We need a removable cover for the electronics end of a robot's elbow joint. People work beside it, so it must take knocks and have no sharp edges.

Barrel axis z and side port axis x cross at the origin. The housing is Ø75 outside. Its open rim lies in a plane through z = 27 that rises 24° towards the port. A foam gasket, 2.3 mm wide and 1.5 thick, lies on this rim and should be pressed to about 1 mm.

Three M3 threaded posts end at z = 52.45, on a radius of 28.5 mm, at 60, 180 and 300° from the port; their threads are 4.5 mm deep. Between the port and the post at 300°, wires loop up to z = 54 within a radius of 26 mm; elsewhere they stay lower than the posts' ends.

Splash-proof to IP54, 5 to 40 °C. It is opened to free the brake by hand. 2,000 a year.

PP takes knocks without cracking, if it is an impact copolymer: the homopolymer is nearly brittle at 5 °C. Injection moulding gives the slanted, rounded shell in one shot. The mould parts at the slanted rim, and the skirt tapers by at least 3.6° towards the top, so it releases.

The wall is 1.8 mm at the top, 1.6 at the wells' sides, and up to 2.4 in the short skirt over the port. The top stands at z = 58, which leaves 56.2 inside, over the wires' 54. Its edge is rounded by 7 mm for people's sake.

Three wells, open to the outside, reach down to the posts. Their 2 mm floors seat on the posts, so the posts and not the screws' torque set how far the gasket is pressed. An M3×6 screw then has 4 mm of thread, short of the 4.5 mm bottom.

A bead of Ø76.2 stiffens the rim, and a shallow rebate in it keeps the gasket in place. A low rib runs down the long side of the skirt.

The bead's lower edge stands 0.6 mm out over the housing where hands pass. Left plain, it would be sharp, about 64° at the back, so it is rounded by 0.3 mm, in the core's half of the mould. At the back the round takes 0.5 mm of the bead's 0.8 mm underside, and leaves 0.3 mm flat beside the gasket's rebate.

The model, in CadQuery:

```python
"""Medium cap."""

import math
import cadquery as cq

CLEAR = 3.4
RELIEF_ANGLE = -3
WEB = 5
POSTS = (60, 180, 300)
SHIM_T = 0.2  # friction shim between flexspline and output flange
STAR_T = 1.2
FRICTION_T = 0.6
CLUTCH_NUT_T = 1.6
CLUTCH_SET = 0.3
RING_T, READER_H = 2.2, 1.3  # the motor's code ring; reader chip with its air gap
BOARD_T = 1.6
STANDOFF = 6
GUIDE_T = 1
CAP_WALL = 1.8
BEAD, BEAD_H, BEAD_ROUND, BEAD_UNDER, CAP_GAP = 0.6, 2.8, 0.4, 0.3, 0.45  # the bead's upper edge is rounded by BEAD_ROUND, its lower one by BEAD_UNDER
WELL_D, WELL_FLOOR, WELL_BLEND = 6.4, 2, 0.8
SPINE_R, SPINE_H = 5, 0.55  # the rib down the long skirt of the elbow's cap
GASKET_FITTED = 1.05

d, front = 75, 49.5  # barrel's diameter, front face
rim, slant, top, edge, taper, cap_post = 27, 24, 58, 7, 3, 12  # rim's height on the axis, its slant, top, edge radius, taper, length of the cap's standoffs
gear_l = 27.9
roller_w, ring_t = 10, 4
stack, winding, under = 8, 4, 1  # stack, end winding, room under the winding
floor, post_r = 2.5, 28.5
nested, spring_t, spring_h = 2, 0.25, 0.9  # the brake's nested wave springs: number, sheet, fitted height

r = d / 2
nut_t = ring_t - 0.5
z_roller = -front + ring_t
z_nut = z_roller + roller_w
z_hub = z_nut + nut_t
z_cup = z_hub + SHIM_T
z_web = z_cup + gear_l
z_stack = z_web + WEB + under + winding
z_seat = z_stack + stack + winding + 2
z_floor = z_seat + floor
z_brake = z_floor + 0.3
z_spring = z_brake + 2 * FRICTION_T + STAR_T
z_clutch = z_spring + spring_h + (nested - 1) * spring_t
z_code = z_clutch + CLUTCH_NUT_T + CLUTCH_SET
z_board = z_code + RING_T + READER_H
z_parts = z_board + BOARD_T
z_guide = z_parts + STANDOFF
z_well = z_guide + GUIDE_T + cap_post


def disc(plane, radius, slant=0):
    """A circle; on a slanted plane, the ellipse that looks like that circle along z."""
    sketch = cq.Workplane(plane)
    if slant:
        return sketch.ellipse(radius / math.cos(math.radians(slant)), radius).val()
    return sketch.circle(radius).val()


def loft(*wires):
    return cq.Workplane(obj=cq.Solid.makeLoft(list(wires), True))


def rim_plane(lift=0):
    a = math.radians(slant)
    return cq.Plane(
        origin=(0, 0, rim + lift),
        xDir=(math.cos(a), 0, math.sin(a)),
        normal=(-math.sin(a), 0, math.cos(a)),
    )


def level(z):
    return cq.Plane(origin=(0, 0, z), xDir=(1, 0, 0), normal=(0, 0, 1))


def around(radius, z):
    return cq.Workplane(level(z)).polarArray(radius, POSTS[0], 360, len(POSTS))


def cap_spine():
    foot = cq.Vector(0.2 - r, 0, rim + CAP_GAP + BEAD_H - (r - 0.2) * math.tan(math.radians(slant)))
    skirt = cq.Vector(taper - r, 0, top) - foot
    length = skirt.Length - edge + SPINE_R / 2  # it fades out under the screw's well
    rod = (
        cq.Workplane(cq.Plane(foot + cq.Vector(SPINE_R - SPINE_H, 0, 0), cq.Vector(0, 1, 0), skirt))
        .workplane(offset=-SPINE_R)
        .circle(SPINE_R)
        .extrude(length + SPINE_R)
        .faces(">Z").edges().fillet(SPINE_R - 1)
    )
    above = cq.Workplane(rim_plane(CAP_GAP + BEAD_H / 2)).rect(4 * d, 4 * d).extrude(2 * d)
    return rod.intersect(above)


def cap_skin():
    bead = (
        loft(
            disc(rim_plane(CAP_GAP), r + BEAD, slant),
            disc(rim_plane(CAP_GAP + BEAD_H), r + BEAD - 0.1, slant),
        )
        .faces(">Z").edges().fillet(BEAD_ROUND)
        .faces("<Z").edges().fillet(BEAD_UNDER)  # it overhangs the housing, where hands pass
    )
    # for the screws, open to the outside
    wells = (
        around(post_r + WELL_D, z_well + WELL_FLOOR)
        .slot2D(3 * WELL_D, WELL_D)
        .extrude(8, taper=RELIEF_ANGLE)
        .faces("<Z").edges().fillet(0.35)
    )
    dome = (
        loft(
            disc(rim_plane(CAP_GAP + BEAD_H), r - 0.2, slant),
            disc(level(top), r - taper),
        )
        .faces(">Z").edges().fillet(edge)
    )
    surface, hollows = dome.shells().val(), wells.val()

    def on_mouth(e):
        """Whether an edge lies where a well breaks through the dome's surface."""
        middle = cq.Vertex.makeVertex(*e.positionAt(0.5).toTuple())
        return surface.distance(middle) < 0.01 and hollows.distance(middle) < 0.01

    skin = dome.cut(wells).edges().filter(on_mouth).fillet(WELL_BLEND)
    return skin.union(bead).union(cap_spine())


def cap_room():
    room = (
        loft(
            disc(rim_plane(GASKET_FITTED), r - 0.2 - CAP_WALL, slant),
            disc(level(top - CAP_WALL), r - taper - CAP_WALL),
        )
        .faces(">Z").edges().fillet(edge - CAP_WALL)
    )
    # the gasket's rebate
    rebate = loft(
        disc(rim_plane(CAP_GAP), r - 0.1, slant),
        disc(rim_plane(GASKET_FITTED), r - 0.2, slant),
    )
    # the wells' undersides seat on the standoffs
    seats = (
        around(post_r + WELL_D, z_well)
        .slot2D(3 * WELL_D + 3, WELL_D + 3)
        .extrude(8, taper=RELIEF_ANGLE)
    )
    holes = around(post_r, z_well).eachpoint(
        cq.Solid.makeCone(CLEAR / 2 + 0.05, CLEAR / 2, WELL_FLOOR), useLocalCoordinates=True
    )
    return room.union(rebate).cut(seats).union(holes)


result = cap_skin().cut(cap_room())
```
